This is the outer wall of a tube furnace's hinged lid: front, both sides and the rear corners. A separate back, 314 mm wide, fills the rest. Heights are in mm from the lid's lower edge, other sizes from its middle.

- Outside 350 wide, 285 deep and 125 high, flush with the base.
- The tube leaves through both sides. Each exit has a half-round steel lining of 51.5 outside radius, centred on the lower edge.
- A tube collar on each side is held by M4 screws 48 to either side of the tube, 47 up.
- Below, vent strips reach to 128.5 in front of and behind the middle. Cover the gap from there to the wall.
- A 1 mm top cover takes M4 screws 11 in from the front face, at the middle and 140 to each side.
- The handle's two M5 screws are 105 apart, 101 up. The latch's M3 screws are 10 apart, 15 up.
- A 100 N push on the handle, 32.5 from the wall, gives 3.3 N·m.
- 300 lids a year.

One strip of 1.5 mm DC01 makes the front, both sides and two returns of 18 mm at the rear. A closed ring can't be folded from one sheet without a joint. The returns move that joint off the corners and on to the flat rear, where the back is welded in.

The lower rim turns in by 13.5 mm. Its edge lies 129 mm from the middle, 0.5 mm short of the vent strips, so it covers the gap and stiffens the edge that the tube exits interrupt.

The upper flange is wider, at 18 mm. A pressed M4 nut 11 mm from the face reaches to 15 mm, and would hang over the edge of a 13.5 mm flange. Rims and flanges are mitred at the corners and the seams welded.

The tube exits are cut at 51.5 mm radius to take their linings. Handle and latch have plain clearance holes, as their screws go in from inside. Laser and press brake suit 300 a year, and the lid is powder coated after welding.

The model, in build123d:

```python
"""Lid wrapper, drawn upside down.

z = 0 is the parting, where the fibre insulation of lid and base meets.
The lid's lower edge lies at z = -1 and its upper edge at z = -126.
"""

from build123d import *

def at(point, way=(0, 0, 1), x=None):
    """A place whose z axis points along way."""
    return Plane(point, x_dir=x or ((0, 1, 0) if way[0] else (1, 0, 0)), z_dir=way).location


SIDES = (-1, 1)
DOWN = (0, 0, -1)
RIGHT = (1, 0, 0)
FRONT = (0, -1, 0)
REAR = (0, 1, 0)
CLEAR = {3: 3.4, 4: 4.5, 5: 5.5}
CLINCH = {4: (5.4, 7.9), 5: (6.4, 8.7)}  # shank, body
WIDTH, DEPTH, BASE_H, LID_H = 350, 285, 220, 125
SHEET = 1.5
PROUD = 1  # the fibre stands this far over each rim; its faces are rubbed down at fitting until they meet
RIM, NOTCH_R = 13.5, 50
BACK_W = 314  # welded in between the wrapper's returns
RELIEF, MITRE_GAP = 3.5, 0.3  # at the folded corners
TOP_FLANGE = 18
TOP_SCREW_X = (-140, 0, 140)
TOP_SCREW_IN = 11
INSIDE_W, INSIDE_D = WIDTH - 2 * SHEET, DEPTH - 2 * SHEET
HINGE_OFF = 7
HINGE_X = 106
HINGE_PITCH = 24
HINGE_Y = DEPTH / 2 + HINGE_OFF
SCREW_LINE = 16  # screws of hinges, latch and keeper, from the parting
HANDLE_L = 126
HANDLE_LEG = 21
HANDLE_Z = 102
LATCH_PITCH = 10
COLLAR_SCREW = 48
BOTH_WAYS = (Rot(0, 0, 180), Rot(0, 0, 0))  # left and right, or front and rear
COLLAR = at((WIDTH / 2, 0, 0), RIGHT)
COLLAR_HOLES = [Pos(s * COLLAR_SCREW, -COLLAR_SCREW) for s in SIDES]
COLLARS = [way * COLLAR for way in BOTH_WAYS]
HINGES = [Pos(s * HINGE_X, HINGE_Y, 0) for s in SIDES]
LEAF_HOLES = [at((s * HINGE_PITCH / 2, -HINGE_OFF, -SCREW_LINE), REAR) for s in SIDES]
HINGE_HOLES = [hinge * hole for hinge in HINGES for hole in LEAF_HOLES]
LATCH_HOLES = [at((s * LATCH_PITCH / 2, -DEPTH / 2, -SCREW_LINE), FRONT) for s in SIDES]
HANDLE = at((0, -DEPTH / 2, -HANDLE_Z), FRONT)
HANDLE_HOLES = [Pos(s * (HANDLE_L - HANDLE_LEG) / 2, 0) for s in SIDES]
TOP_COVER = at((0, 0, -PROUD - LID_H), DOWN)
TOP_COVER_HOLES = [Pos(x, s * (DEPTH / 2 - TOP_SCREW_IN)) for x in TOP_SCREW_X for s in SIDES]


def outline(plane, *points):
    with BuildSketch(plane) as sketch:
        Polygon(*points, align=None)
    return sketch.sketch


def folded(plane, t, *points):
    """The section of a sheet that is folded one way, from the corners of its outside."""
    outer = [Vector(p) for p in points]
    runs = [(b - a).normalized() for a, b in zip(outer, outer[1:])]
    inward = [runs[0].cross(runs[1]).normalized().cross(run) for run in (runs[0], *runs, runs[-1])]
    inner = [p + (a + b) * (t / (1 + a.dot(b))) for p, a, b in zip(outer, inward, inward[1:])]
    with BuildSketch(plane) as sketch:
        with BuildLine():
            FilletPolyline(*outer, radius=2 * t)
            FilletPolyline(*inner, radius=t)
            Line(outer[0], inner[0])
            Line(outer[-1], inner[-1])
        make_face()
    return sketch.sketch


def block(xs, ys, zs, mode=Mode.ADD):
    with Locations([tuple(sum(span) / 2 for span in (xs, ys, zs))]):
        Box(*(abs(b - a) for a, b in (xs, ys, zs)), mode=mode)


def about(size):
    return -size / 2, size / 2


def holes(places, d, reach=2 * SHEET):
    """Holes along each place's z, as far as reach to both sides."""
    with Locations(*places):
        Cylinder(d / 2, 2 * reach, mode=Mode.SUBTRACT)


def on(frame, places):
    return [frame * place for place in places]


def shell(height, far_flange=0):
    """The four walls of base or lid below the parting, with mitred rims, tube notches and the holes that both have."""
    top, bottom = -PROUD, -PROUD - height
    edges = [(top, -1, RIM)] + [(bottom, 1, far_flange)] * bool(far_flange)
    with BuildPart() as part:
        with BuildSketch(Plane.XY.offset(top - RELIEF)):
            RectangleRounded(WIDTH, DEPTH, 2 * SHEET)
            RectangleRounded(INSIDE_W, INSIDE_D, SHEET, mode=Mode.SUBTRACT)
        extrude(amount=len(edges) * RELIEF - height)
        for z, way, wide in edges:
            for turn, length, out in ((0, WIDTH, DEPTH), (90, DEPTH, WIDTH), (180, WIDTH, DEPTH), (270, DEPTH, WIDTH)):
                with Locations(Rot(0, 0, turn) * Pos(0, out / 2, z)):
                    add(mitred_flange(length, wide, way))
        holes([at((0, 0, top), RIGHT)], 2 * (NOTCH_R + SHEET), WIDTH)
        holes([collar * hole for collar in COLLARS for hole in COLLAR_HOLES], CLINCH[4][0])
        holes(HINGE_HOLES, CLEAR[4])
    return part.part


def mitred_flange(length, wide, way):
    end = length / 2 - MITRE_GAP
    with BuildPart() as part:
        extrude(folded(Plane.YZ, SHEET, (0, way * RELIEF), (0, 0), (-wide, 0)), length / 2 - RELIEF, both=True)
        extrude(outline(Plane.XY, (-end, 0), (wide - end, -wide), (end - wide, -wide), (end, 0), (0, end)), wide, both=True, mode=Mode.INTERSECT)
    return part.part


def part_back(mode):
    """Parts the welded-in back from the wrapper."""
    block(about(BACK_W), (DEPTH / 2 - TOP_FLANGE, DEPTH), about(4 * BASE_H), mode)


with BuildPart() as part:
    add(shell(LID_H, TOP_FLANGE))
    part_back(Mode.SUBTRACT)
    holes(on(HANDLE, HANDLE_HOLES), CLEAR[5])
    holes(LATCH_HOLES, CLEAR[3])
    holes(on(TOP_COVER, TOP_COVER_HOLES), CLINCH[4][0])

result = part.part
```
